- Job: keeps a motor's winding off the iron of one stator slot.
- Slot: between two teeth 30 degrees apart. Each flank lies 5.5 mm from its tooth's centreline. Measured along that centreline from the motor's axis, the slot runs from 42 (under the tooth's shoe) to 53. Corners have 0.6 mm radius. The mouth between the shoe tips is 3 mm wide and must stay open for the winding needle. After winding, an insulating wedge closes it from inside the slot and laps 3.1 mm over each lip of the liner; it is 0.5 mm thick there, and the wire lies on it.
- Length: the stack is 72 long, with a 3 mm insulating ring at each end that has the same slots.
- Winding: enamelled wire on a 200 V supply, up to 155 °C, pulled tight round the tooth; later soaked in epoxy resin. Every half millimetre of slot is wanted for copper.
- It goes in endways before winding.

Needed: 144,000 a year.

The slot has one section from end to end, so the liner is a channel extruded in PPSU and cut to length. PPSU stands 180 °C, which leaves 25 over the winding's limit.

The wall is 0.5 mm all round. The outside follows the iron, with the same 0.6 mm corners, so it takes no more copper room than its own thickness. The channel runs from one shoe tip under the shoe, up the flank, across the yoke and back to the other tip. That covers the slot's iron up to the shoe tips, and still leaves the 3 mm mouth open. The edges of the tips stay bare, only the wall's 0.5 mm from a wire at the lip; the wedge makes that 4.1 mm along the surface (0.5 down its edge, 3.1 under its lap and 0.5 over the wall's end), so the motor must not run without the wedge.

At 78 mm it is as long as the stack and both end rings together. It therefore stands 3 mm past the iron at each end, where the wire bends round the tooth and presses hardest.

CAD program (CadQuery, mm):

```python
"""Slot liner. It covers the iron up to the tips of the shoes."""

from math import cos, radians, sin, tan
import cadquery as cq

SLOTS = 12
SHEETS = 144
SHEET_T = 0.5
STACK_L = SHEETS * SHEET_T
TOOTH_W = 11
SHOE_AT = 42
YOKE_AT = 53
SLOT_MOUTH = 3
SLOT_R = 0.6
CAP_T = 3
LINER_T, LINER_L = 0.5, STACK_L + 2 * CAP_T


def turned(point, angle):
    x, y = point
    return x * cos(radians(angle)) - y * sin(radians(angle)), x * sin(radians(angle)) + y * cos(radians(angle))


HALF_SLOT = 180 / SLOTS


def beside_middle(x, gap):
    """How far from a tooth's centre line the slot's middle lies at x, less half of gap."""
    return x * tan(radians(HALF_SLOT)) - gap / 2 / cos(radians(HALF_SLOT))


def mirrored(half):
    """The same points on the other side of the slot's middle."""
    return [turned((x, -y), 2 * HALF_SLOT) for x, y in half[::-1]]


SHOE_TIP = beside_middle(SHOE_AT, SLOT_MOUTH)


def slot_line(start, inset=0):
    """The wall of the slot between the teeth at 0 and 30 degrees: under a shoe, up the tooth, along the yoke and back."""
    shoe, yoke, flank = SHOE_AT + inset, YOKE_AT - inset, TOOTH_W / 2 + inset
    half = [(shoe, start), (shoe, flank), (yoke, flank)]
    return [*half, (yoke, beside_middle(yoke, 0)), *mirrored(half)]


def round_bends(body, line, radius):
    """Round the upright edges at the line's inner points."""
    edges = [
        body.edges(cq.selectors.NearestToPointSelector((x, y, LINER_L / 2))).val()
        for x, y in line[1:-1]
    ]
    return body.newObject(edges).fillet(radius)


outer = slot_line(SHOE_TIP)
inner = slot_line(SHOE_TIP, LINER_T)

liner = cq.Workplane("XY").polyline(outer + inner[::-1]).close().extrude(LINER_L)
liner = round_bends(liner, outer, SLOT_R)
liner = round_bends(liner, inner, SLOT_R - LINER_T)

result = liner
```
